Two servos lie on their sides under a rover's deck. This piece stands across behind them, closes off their ends and keeps them in line. Sizes are in mm from the axle line on the rover's centre line, x across and z up.

- The deck's underside is at z = 6.1, and the deck is 4.35 to 4.85 thick.
- The deck's edges have notches 5.05 wide, running from x = ±11.35 out to ±27.75. A second pair further forward starts at ±12.35, and the piece must not fit there.
- Each servo has a flange 2.5 thick and 12.2 high, centred at x = ±22.75, z = 0. It reaches 4.55 beyond the case.
- A flat lead 3.9 high leaves each servo at x = ±10, centred on z = 0, and must pass freely.
- Each drive can push 4.4 N fore and aft.
- Pupils fit it by hand, without tools.
- One per rover, 5,000 a year.

A flat plate can do all of this with its outline alone, so it is laser-cut from 4.5 mm plywood.

Two tabs rise through the deck's notches and end 1.2 mm above a nominal deck. Their inner edges are at x = ±11.5. That clears the right notches by 0.15 mm and fouls the forward pair, so the plate cannot go in the wrong place.

Below, two slots 2.8 mm wide open downwards and drop over the flanges with 0.15 mm a side. They end at z = 6.25, so the plate can sink 0.15 mm before it hangs on the flanges.

Between the slots an arch rises to z = 3.1. With the plate hanging, it still passes 1 mm above the leads, whose tops are at 1.95. The band left over the arch is 3 mm deep. The tabs take the drive's push, so the band carries little.

The part in CadQuery (millimetres):

```python
"""Rear spacer. Its arch passes the servos' leads.

Drawn lying flat: x runs across the rover, y is the height from the axle line (the brief's z), and z runs through the plate's thickness.
"""

import cadquery as cq

PLY = 4.5  # sanded birch plywood
PLAY = 0.3  # between two cut edges, or a cut edge and a servo
SERVO_W = 12.2
SERVO_X = 5.5  # from the centre line to the bottom of each case
FLANGE_Z = 16
FLANGE_T = 2.5
DECK_UNDER = SERVO_W / 2
DECK_TOP = DECK_UNDER + PLY
DECK_W = 55.5
REAR_TAB_X = 11.5
TAB_PROUD = 1.2
TAB_R = 2.5
FINGER_Z, FINGER_R = -1.6, 2.2
ARCH_X = 12.8
ARCH_LEAN = 1.2
ARCH_R = 1.8
REAR_ARCH_Z = 3.1  # 1 mm over a servo lead 3.9 wide, with the spacer hanging on the flanges
EAR_R = 0.9
SIDES = (1, -1)  # left, right


def corners(plate, *points):
    """The upright edges of a plate that lie nearest to these points."""
    upright = plate.edges("|Z")
    return plate.newObject([upright.edges(cq.selectors.NearestToPointSelector((x, y, PLY / 2))).val() for x, y in points])


def both(*points):
    """These points and their mirror images across the centre line."""
    return [(s * x, y) for x, y in points for s in SIDES]


arch_z = REAR_ARCH_Z
tab_x = REAR_TAB_X

top, slot_x = DECK_TOP + TAB_PROUD, SERVO_X + FLANGE_Z + FLANGE_T / 2
half = [(ARCH_X, arch_z), (ARCH_X + ARCH_LEAN, FINGER_Z), (DECK_W / 2, FINGER_Z), (DECK_W / 2, top), (tab_x, top), (tab_x, DECK_UNDER)]

spacer = cq.Workplane("XY").polyline(half + [(-x, y) for x, y in reversed(half)]).close().extrude(PLY)
spacer = corners(spacer, *both(half[0], half[1])).fillet(ARCH_R)
spacer = corners(spacer, *both(half[2])).fillet(FINGER_R)
spacer = corners(spacer, *both(half[3], half[4])).fillet(TAB_R)

slots = cq.Workplane("XY").pushPoints(both((slot_x, 0))).rect(FLANGE_T + PLAY, SERVO_W + PLAY).extrude(PLY)
spacer = spacer.cut(slots)
spacer = corners(spacer, *both(*[(slot_x + s * (FLANGE_T + PLAY) / 2, FINGER_Z) for s in SIDES])).fillet(EAR_R)

result = spacer
```
